Each elevon of our drone needs a lever on its top face for the pushrod; with two elevons, that is 2,000 a year.

Datum is a point on the floor of a flat recess in the foam elevon. The recess runs from 10.2 mm ahead to 16.2 mm aft and is 15.4 mm wide. The hinge axis is 14.2 mm ahead of datum and 0.65 mm up. For the right travel, the rod's pin must sit 11 mm ahead and 22 mm up. The pin is 2 mm across, in a clevis with a 2.3 mm gap that reaches 11 mm forward of it. Under the recess, a plate offers two 4.4 mm bosses level with the floor, 7 mm aft and 4.5 mm to each side, bored for 2.2 mm screws. The rod pushes or pulls with up to 32 N. The part lives outdoors.

The lever needs toughness and a pin hole that wears well, so I mould it in PA6 nylon: an upright blade on a flange, in one piece. The grade must be UV-stabilised, because plain PA6 turns brittle in sunlight.

The blade is 2 mm thick and runs in the 2.3 mm clevis gap. It is 20 mm long at its foot and leans forward to a 3.2 mm radius eye. The 2.1 mm hole is drilled afterwards for a true fit on the pin. Thirty-two newtons over 2 x 2 mm is 8 MPa of bearing pressure.

The flange is 26 x 15 x 1.6 mm and fills the recess, because foam needs a broad footing. Its two 2.4 mm holes sit over the bosses. The harder case is the rod pushing aft: the flange pivots on its rear edge, 9 mm behind the screws, so 32 x 22 / 9 = 78 N is shared between two screws. The bosses take that pull.

The flange tapers 0.6° from its middle, so the tool parts along the blade. The flange's two holes lie square to the way the tool opens, so they are drilled afterwards too.

The model, in CadQuery:

```python
"""Horn. The origin is the datum on the recess's floor: x aft, y up, z across."""

import cadquery as cq

FINE_DRAFT = 0.6
PIN_HOLE = 2.1
HORN_HOLE = (-11, 22)
HORN_T, HORN_BLADE, HORN_FLANGE, FLANGE_AFT = 2, (-7, 13), (26, 1.6, 15), 3
HORN_SCREWS = [(7, 4.5), (7, -4.5)]
HORN_CLEAR = 2.4


def horn_blank():
    x, y = HORN_HOLE
    front, rear = HORN_BLADE
    blade = (
        cq.Workplane("XY")
        .polyline([(front, 0), (rear, 0), (rear, 2), (x + 2.6, y + 1.5), (x - 3, y - 0.4)])
        .close()
        .extrude(HORN_T / 2, both=True)
    )
    eye = cq.Workplane("XY").moveTo(x, y).circle(3.2).extrude(HORN_T / 2, both=True)
    flange = (
        cq.Workplane("XY")
        .center(FLANGE_AFT, HORN_FLANGE[1] / 2)
        .rect(*HORN_FLANGE[:2])
        .extrude(HORN_FLANGE[2] / 2, taper=FINE_DRAFT)
        .mirror("XY", union=True)
    )
    return blade.union(eye).union(flange)


pin = cq.Workplane("XY").moveTo(*HORN_HOLE).circle(PIN_HOLE / 2).extrude(HORN_T, both=True)
screws = (
    cq.Workplane("XZ", origin=(0, -1, 0))
    .pushPoints(HORN_SCREWS)
    .circle(HORN_CLEAR / 2)
    .extrude(-(HORN_FLANGE[1] + 2))
)

result = horn_blank().cut(pin).cut(screws)
```
